Design the open tube that links a vacuum flange to a stainless steel chamber. Taking the flange's inner shoulder as datum, one end sits there in a socket 40.2 mm across and 8.2 mm deep, with a 0.2 mm root radius and a 37 mm bore beyond it; the other end butts against a chamber stub of 40 x 1.5 mm, at most 65 mm from the datum, with at least 45 mm standing clear of the socket so that 35 mm bolts can be fitted. Both joints must be gas-tight with the atmosphere outside and ultra-high vacuum within, from -196 to 300 °C, under a side push of 300 N at the chamber end; yearly need is 2,000.

Precision-drawn 304L tube of 40 x 1.5 mm matches the chamber stub and lies flush with the flange's 37 mm bore, so its section needs no machining. I saw it to length, face the ends and satin-polish the outside. Stock held to ±0.1 mm still enters the socket.

I make it 58.2 mm long. That leaves 50 mm clear of the socket, where a 35 mm bolt with a 4 mm head needs 39 mm.

Both ends are square and alike, for welding without filler. The edges are broken by just 0.1 mm outside and 0.05 mm inside, which leaves 1.35 mm of wall in contact; the outer break also lets a centred 40 mm tube sit inside the socket's root radius.

The wall is lightly loaded. The atmosphere gives 0.1 x 20 / 1.5 = 1.3 MPa, and the side push gives 300 x 58.2 / 1,683 mm³ = 10 MPa at the shoulder.

CAD program (CadQuery, mm):

```python
"""Tube. Both ends alike."""

import cadquery as cq

LENGTH = 63  # from the flange's far face, which seals, to the free tube end
TUBE_D = 40
TUBE_WALL = 1.5
BORE_D = TUBE_D - 2 * TUBE_WALL
DEBURR_OUTSIDE = 0.1
DEBURR_INSIDE = 0.05
SHOULDER_Z = 4.8  # from that face to the flange's inner shoulder, where the tube starts
TUBE_LENGTH = LENGTH - SHOULDER_Z

tube = (
    cq.Workplane("XY")
    .circle(TUBE_D / 2)
    .circle(BORE_D / 2)
    .extrude(TUBE_LENGTH)
)
tube = tube.edges("%CIRCLE").edges(cq.selectors.RadiusNthSelector(-1)).chamfer(DEBURR_OUTSIDE)
tube = tube.edges("%CIRCLE").edges(cq.selectors.RadiusNthSelector(0)).chamfer(DEBURR_INSIDE)

result = tube
```
